Two satellite receivers stand on thin masts beside a drone's canopy and overhang it. The canopy can only come off once the masts are out, and each receiver must return on exactly the same heading. Design the foot that holds a mast; 400 a year.

It stands on a flat aluminium face, your datum. The face has two M3 threads, 11 mm to each side of the mast's axis, and a flush set screw of 6 mm between them. The mast is a 6 mm rod with a flat for a set screw. Its lower end stands 6 mm above the face, and the flat is centred at 10 mm and faces away from the canopy, square to the line through the two threads. A hard landing shakes the receiver with about 4 N sideways, 134 mm above the face. Spray and rinse water reach everything.

A round foot with a bore is a lathe job, in 6061-T6 and anodised against the spray. The screw holes and the drain are drilled afterwards, before the anodising.

The bore is 6.1 mm and grips the rod over 20 mm, from its floor at 6 mm to the top at 26 mm. An M3 set screw at 10 mm bears on the rod's flat. Loosening it frees the mast, and the flat brings back the heading. The boss is 12 mm across there, which leaves 2.9 mm of thread. Above that it tapers to 9 mm.

Without a drain the bore would be a blind cup: rinse water would stay in it, and corrosion could seize the mast. So a 2 mm hole runs through the side of the boss into the bore, a quarter turn from the set screw. The rod stands on the bore's floor and would all but shut a hole above it, so this one is centred 6.5 mm above the face and cuts 0.5 mm into the floor. Its lower edge, at 5.5 mm, clears the M3 cap heads, which end at 5 mm. Grease the rod each time it goes in, to keep water out of the narrow gap round it.

The flange is 29 mm across and 2 mm thick, just enough to carry the two M3 heads. These two screws also fix the foot's own heading. The shake gives 4 N x 134 mm = 0.54 N m, which over the flange's 14.5 mm radius is 37 N for the pair.

The part in build123d (millimetres):

```python
"""Mast foot. Two screws clock it on the aluminium face, at z = 0. Its set screw bears on a flat of the mast, which lifts out to free the canopy and goes back on the same heading."""

from build123d import *

CLEAR = {3: 3.4, 4: 4.5, 5: 5.5, 6: 6.6}
MAST_D = 6
MAST_FOOT_D = 12
MAST_FOOT_H = 26
MAST_GRIP = 20
MAST_SCREW_Z = 10
MAST_FLANGE_D = 29
MAST_FLANGE_T = 2
MAST_BOLTS = (-11, 11)
MAST_DRAIN_D = 2
MAST_DRAIN_Z = 6.5  # cuts into the bore's floor, so that the rod's end doesn't shut it
UP = (Align.CENTER, Align.CENTER, Align.MIN)


def bore(d, at, way, depth):
    """A round hole in the piece being built, from a point along a direction."""
    with Locations(Plane(at, z_dir=way)):
        Cylinder(d / 2, depth, align=UP, mode=Mode.SUBTRACT)


def turned(outline):
    """A body of revolution about z from (radius, z) corners."""
    with BuildPart() as body:
        with BuildSketch(Plane.XZ):
            Polygon(*outline, align=None)
        revolve(axis=Axis.Z)
    return body.part


MAST_SEAT = MAST_D + 0.1
MAST_CONE = [(MAST_FLANGE_D / 2, 0), (MAST_FLANGE_D / 2, MAST_FLANGE_T), (MAST_FOOT_D / 2, MAST_FLANGE_T), (MAST_FOOT_D / 2, MAST_SCREW_Z + 3), (4.5, MAST_FOOT_H)]

r, floor = MAST_SEAT / 2, MAST_FOOT_H - MAST_GRIP
with BuildPart() as foot:
    add(turned([(0, 0), *MAST_CONE, (r, MAST_FOOT_H), (r, floor), (0, floor)]))
    bore(3, (0, 0, MAST_SCREW_Z), (1, 0, 0), MAST_FOOT_D)
    bore(MAST_DRAIN_D, (0, 0, MAST_DRAIN_Z), (0, 1, 0), MAST_FOOT_D)
    for y in MAST_BOLTS:
        bore(CLEAR[3], (0, y, 0), (0, 0, 1), MAST_FLANGE_T)

result = foot.part
```
